One side of a toy clockwork's case, holding mainspring and speed governor; 200,000 a year.

Datum: winding stem's axis, y back, z up, mm; depths from the rim. Outline, shared with the 0.8 plate that closes the rim and the cover beyond: y -18.8 to 6, z ±7.4. Depth available: 3.0.

Bearings: 1.5 stem at (0, 0), 1.2 shaft at (-7.8, 0), 0.8 pivots at (-12, -1.4) for a star wheel and (-13.5, 4.4) for its rocking pallet. The star's shoulder sits 1.4 deep.

The spring is 0.1 x 2.0 strip, 322 long, on a collar 4.0 across. Its outer end is bent out 45 degrees at 0.45 radius. It must hold to about 4 N mm, then slip unharmed. Its outer wall should show at the rear.

Plate and cover have 1.28 holes at (-17, ±5.8) and (4.4, ±5.8); the cover's widen to 1.9, from 4.1 to 5.0 beyond the rim. It is never opened again.

Bearings, spring pocket and fastening can all be one moulding if the plastic slides well, so I choose acetal. Floor and outer walls are 0.8 mm, which leaves 2.2 mm of depth for the 2.0 mm strip.

The pocket has a radius of 4.8 mm. The strip's 32 mm² then fill 54 % of the ring round the collar, which leaves about half of it free for winding. Eight notches, 0.4 mm deep with rounded edges, hold the bent end and let it slip from one to the next. The drum round the pocket is 1.1 mm thick, 0.7 mm behind a notch and down to 0.78 mm at the two slots beside it, and an opening in the rear wall bares it.

Ahead of the drum lies one open room for star and pallet. The star's bearing stands on a boss, which gives it a longer hole at the right height. All holes have 0.08 mm of play and a lead-in.

Four 1.2 mm posts pass through plate and cover. Their ends are hot-staked to 1.8 mm heads sunk in the cover. Heads that were moulded on could not pass the 1.28 mm holes, so the posts are moulded as plain pins that stand 5.9 mm above the rim. The last 1.8 mm of each melts down into a head 0.8 mm high, which stays 0.1 mm below the cover's face. Two small slots beside the drum thin the thick corners against sink marks.

CAD program (CadQuery, mm):

```python
"""Spring shell as moulded, before its posts are staked. X is the brief's y plus 9, Y is its z; the rim lies at Z = -1, the floor below it, plate and cover above."""

from math import atan2, cos, degrees, hypot, radians, sin
import cadquery as cq

CASE_FRONT, CASE_REAR, CASE_TOP, CASE_SIDE = -9.8, 15.0, 7.4, 4.0
CASE_OUTLINE = [(CASE_FRONT, -CASE_TOP, 2), (CASE_REAR, -CASE_TOP, 1.2), (CASE_REAR, CASE_TOP, 1.2), (CASE_FRONT, CASE_TOP, 2)]
MIDDLE = (-1.0, -0.2)  # faces of the plate that closes the rim, along Z
DRUM_WINDOW = 9.4
CASE_WALL = 0.8
CASE_FLOOR = 0.8
INSIDE = CASE_SIDE - CASE_FLOOR
POSTS = [(y, z) for y in (-8.0, 13.4) for z in (-5.8, 5.8)]
POST_D, POST_BOSS = 1.2, 1.4  # the posts slip through plate and cover
STAKE, STAKE_D = (3.1, 3.9), 1.8  # the heads that hot staking forms, sunk in the cover
POST_END = STAKE[0] + (STAKE[1] - STAKE[0]) * (STAKE_D / POST_D) ** 2  # the plain pin holds the plastic for its head
CORE_OUT, CORE_OUT_LONG, CORE_OUT_WIDE = (9.9, 6.1), 5.0, 0.9  # above and below the drum, against sink marks
PLAY = 0.08
MOUTH, MOUTH_DEEP = 0.3, 0.2  # lead-in of holes
MOUTH_ANGLE = 2 * degrees(atan2(MOUTH, MOUTH_DEEP))
STEM, CRANK = (9.0, 0.0), (1.2, 0.0)
STEM_D = 1.5
WIRE_D = 1.2
MODULE = 0.25
CRANK_WHEEL = (22, -0.25)
THIRD_PINION, THIRD_WHEEL = (10, 0.25), (20, -0.3)
ESCAPE_PINION = (8, 0.3)
THIRD_BEARING = 247
ESCAPE_BEARING = 139
PIVOT_D = 0.8
STEM_HOLE = STEM_D + PLAY
WIRE_HOLE = WIRE_D + PLAY
PIVOT_HOLE = PIVOT_D + PLAY
STAR_SEAT = -2.45
STAR_SEAT_D = 2.4
PALLET_BEARING = 104
PALLET_OFFSET = 6.0
POCKET_R, DRUM_R, NOTCHES, NOTCH_R, NOTCH_DEEP, NOTCH_EDGE = 4.8, 5.9, 8, 0.9, 0.4, 0.3


def polar(radius, angle, about=(0, 0)):
    return about[0] + radius * cos(radians(angle)), about[1] + radius * sin(radians(angle))


def centres(a, b):
    return MODULE * ((a[0] + b[0]) / 2 + a[1] + b[1])


THIRD = polar(centres(CRANK_WHEEL, THIRD_PINION), THIRD_BEARING, CRANK)
ESCAPE = polar(centres(THIRD_WHEEL, ESCAPE_PINION), ESCAPE_BEARING, THIRD)
PALLET = polar(PALLET_OFFSET, PALLET_BEARING, ESCAPE)


def rounded(corners):
    """A sketch from corners, each with its radius (0 leaves it sharp)."""
    sketch = cq.Sketch().polygon([c[:2] for c in corners + corners[:1]])
    for u, v, radius in corners:
        if radius:
            sketch = sketch.reset().vertices(cq.selectors.NearestToPointSelector((u, v, 0))).fillet(radius)
    return sketch.reset()


def level(height):
    """A workplane at this height."""
    return cq.Workplane("XY", origin=(0, 0, height))


shell = level(-CASE_SIDE).placeSketch(rounded(CASE_OUTLINE)).extrude(CASE_SIDE + MIDDLE[0])

# Room of the governor, less the bosses of its posts, and the recess that bares the drum at the rear
front, top = CASE_FRONT + CASE_WALL, CASE_TOP - CASE_WALL
ahead, below = POSTS[0][0] + POST_BOSS, POSTS[-1][1] - POST_BOSS
upper = [(STEM[0] - POCKET_R / 2, top, 0), (ahead, top, 0.4), (ahead, below, POST_BOSS), (front, below, 0.4)]
room = (
    rounded(upper + [(y, -z, r) for y, z, r in reversed(upper)])
    .push([(CASE_REAR, 0)])
    .rect(2 * POCKET_R, DRUM_WINDOW)
    .push([STEM])
    .circle(DRUM_R, mode="s")
    .reset()
    .vertices()
    .filter(lambda v: 0 < v.X < CASE_REAR and abs(v.Y) > 1)
    .fillet(0.3)
    .reset()
)
shell = shell.cut(level(-INSIDE).placeSketch(room).extrude(INSIDE))
shell = (
    shell.copyWorkplane(level(-INSIDE))
    .pushPoints([CORE_OUT, (CORE_OUT[0], -CORE_OUT[1])])
    .slot2D(CORE_OUT_LONG, CORE_OUT_WIDE)
    .cutBlind(INSIDE)
)

# Spring pocket: overwound, the outer hook slips from notch to notch
pocket = (
    cq.Sketch()
    .push([STEM])
    .circle(POCKET_R)
    .push([polar(POCKET_R + NOTCH_DEEP - NOTCH_R, (i + 0.5) * 360 / NOTCHES, STEM) for i in range(NOTCHES)])
    .circle(NOTCH_R)
    .reset()
    .clean()
    .vertices()
    .filter(lambda v: abs(hypot(v.X - STEM[0], v.Y) - POCKET_R) < 1e-3 and abs(v.Y) > 1e-3)
    .fillet(NOTCH_EDGE)
    .reset()
)
shell = shell.cut(level(-INSIDE).placeSketch(pocket).extrude(INSIDE))
pocket_mouth = cq.Solid.makeCone(
    POCKET_R - PLAY, POCKET_R - PLAY + MOUTH, MOUTH_DEEP, cq.Vector(*STEM, MIDDLE[0] - MOUTH_DEEP), cq.Vector(0, 0, 1)
)
shell = shell.cut(cq.Workplane(obj=pocket_mouth))

# Seat of the escape star, and the bearing holes with their lead-ins
shell = shell.copyWorkplane(level(-INSIDE)).pushPoints([ESCAPE]).circle(STAR_SEAT_D / 2).extrude(STAR_SEAT + INSIDE)
for at, diameter, start in (
    (ESCAPE, PIVOT_HOLE, STAR_SEAT),
    (STEM, STEM_HOLE, -INSIDE),
    (CRANK, WIRE_HOLE, -INSIDE),
    (PALLET, PIVOT_HOLE, -INSIDE),
):
    shell = shell.copyWorkplane(level(start)).pushPoints([at]).cskHole(diameter, diameter + 2 * MOUTH, MOUTH_ANGLE)

shell = shell.copyWorkplane(level(MIDDLE[0])).pushPoints(POSTS).circle(POST_D / 2).extrude(POST_END - MIDDLE[0])

result = shell
```
